This cap closes the back of a hollow robot drive, over its encoder, and holds a fixed tube that runs through the spinning shaft.

- Datum: the brake's rear face, z = 0, rearward positive. The brake is 77.6 mm across, with a 66 mm spigot 1 mm high. Three M3 screws pass through on a 72 mm circle, at 60, 180 and 300 degrees.
- The encoder's hub turns inside, 34 mm across, up to z = 12.
- The tube: 19 mm outside and 17 inside, with its last 4 mm turned to 18.7. Its end stands at z = 16. It is 86.5 mm long, free at the other end, and has only 0.5 mm to the shaft all round.
- The drive's leads leave through a rubber grommet for a 16 x 8 mm slot in 2.5 mm plate, centred 28 mm from the axis at 0 degrees.
- An M3 earth screw beside the leads.
- Quantity 1,800 a year; oily dust.

The tube sets the accuracy. Over 86.5 mm it may lean by less than 0.5 mm, so its seat has to be square to the cap's mounting face. Turning gives both, and 6061-T6 turns well and carries the earth current.

The cap is a cup 15 mm deep. Its 66 mm bore drops over the brake's spigot and centres it. The back is 2.5 mm thick, as the grommet asks, and starts at z = 12.5, 0.5 mm behind the turning hub.

A 2.5 mm back alone would hold the tube badly, so a boss stands out 2 mm behind it. That makes the seat 3.5 mm deep, 18.74 mm wide, and ends it in a 1 mm shoulder. The tube's faced end stands on this shoulder, which squares it while the bond sets.

The slot is milled. The screws and the earth thread lie in the cup's wall, nearly 6 mm thick.

CAD program (OpenSCAD, mm):

```openscad
// Rear cap 20. The brake's rear face, the brief's z = 0, lies at z = -32 here, and rearward is -z.

$fn = 192;

eps = 0.5;

LEAD_IN = 0.5;
FIT = 0.04;
PITCH = 0.5;  // M3
CLEAR = 3.4;

frame_d = 78;
bore = 20;
stator_d = 66;
stator_l = 16;
brake_l = 14;

CAP_L = 15;
CAP_WEB = 2.5;
CAP_BOSS = 2;
TUBE_WALL = 1;
TUBE_SKIM = 0.3;
LEAD_SLOT = [-4, 4, 8];  // start, end, width
EARTH_SCREW_Y = 15;
EARTH_SCREW_D = 3;
EARTH_SCREW_L = 6;  // the shortest stock screw that goes 1.5 diameters into its thread
LUG_T = 0.8;
CAP_ANGLES = [60, 180, 300];

rotor_z = -stator_l - 1;
brake_z = rotor_z - 1 - brake_l;
cap_z = brake_z - CAP_L;
cap_pcd = (frame_d + stator_d) / 2;
tube_d = bore - 1;
lead_r = stator_d / 2 - 5;
earth_x = sqrt(pow(cap_pcd / 2, 2) - pow(EARTH_SCREW_Y, 2));

function flat(p) = [p[0], p[1]];

// A closed outline of (radius, height) points; a third number chamfers that corner.
function chamfered(points) =
    let (n = len(points))
    [for (i = [0 : n - 1])
        let (p = flat(points[i]), cut = points[i][2])
        each is_undef(cut)
            ? [p]
            : [for (j = [i + n - 1, i + 1])
                let (q = flat(points[j % n]))
                p + (q - p) * cut / norm(q - p)]];

module cap_body() {
    outer = frame_d / 2 - 0.2;
    inner = stator_d / 2;
    tube = (tube_d + FIT) / 2;
    web = cap_z + CAP_WEB;
    end = cap_z - CAP_BOSS;
    seat = tube - TUBE_SKIM / 2;

    rotate_extrude()
        polygon(chamfered([
            [tube - TUBE_WALL, end, LEAD_IN],
            [tube + 3, end, LEAD_IN],
            [tube + 3, cap_z],
            [outer, cap_z, 0.3],
            [outer, brake_z, 0.3],
            [inner, brake_z, LEAD_IN],
            [inner, web],
            [seat, web, LEAD_IN],
            [seat, end + 1],
            [tube - TUBE_WALL, end + 1]
        ]));
}

module cap_holes() {
    for (angle = CAP_ANGLES)
        rotate([0, 0, angle])
            translate([cap_pcd / 2, 0, cap_z - eps])
                cylinder(d = CLEAR, h = CAP_L + 2 * eps);
}

// A blind thread for a screw that passes through the lug first.
module earth_hole() {
    thread = EARTH_SCREW_L - LUG_T + 1.5 * PITCH;
    depth = thread + 2 * PITCH;

    translate([earth_x, EARTH_SCREW_Y, cap_z - eps]) {
        cylinder(d = EARTH_SCREW_D, h = thread + eps);
        cylinder(d = EARTH_SCREW_D - PITCH, h = depth + eps);
    }
}

// The slot for the leads, through the cap's back.
module lead_slot() {
    hull()
        for (y = [LEAD_SLOT[0], LEAD_SLOT[1]])
            translate([lead_r, y, cap_z - 1])
                cylinder(d = LEAD_SLOT[2], h = CAP_WEB + 2);
}

difference() {
    cap_body();
    lead_slot();
    cap_holes();
    earth_hole();
}
```
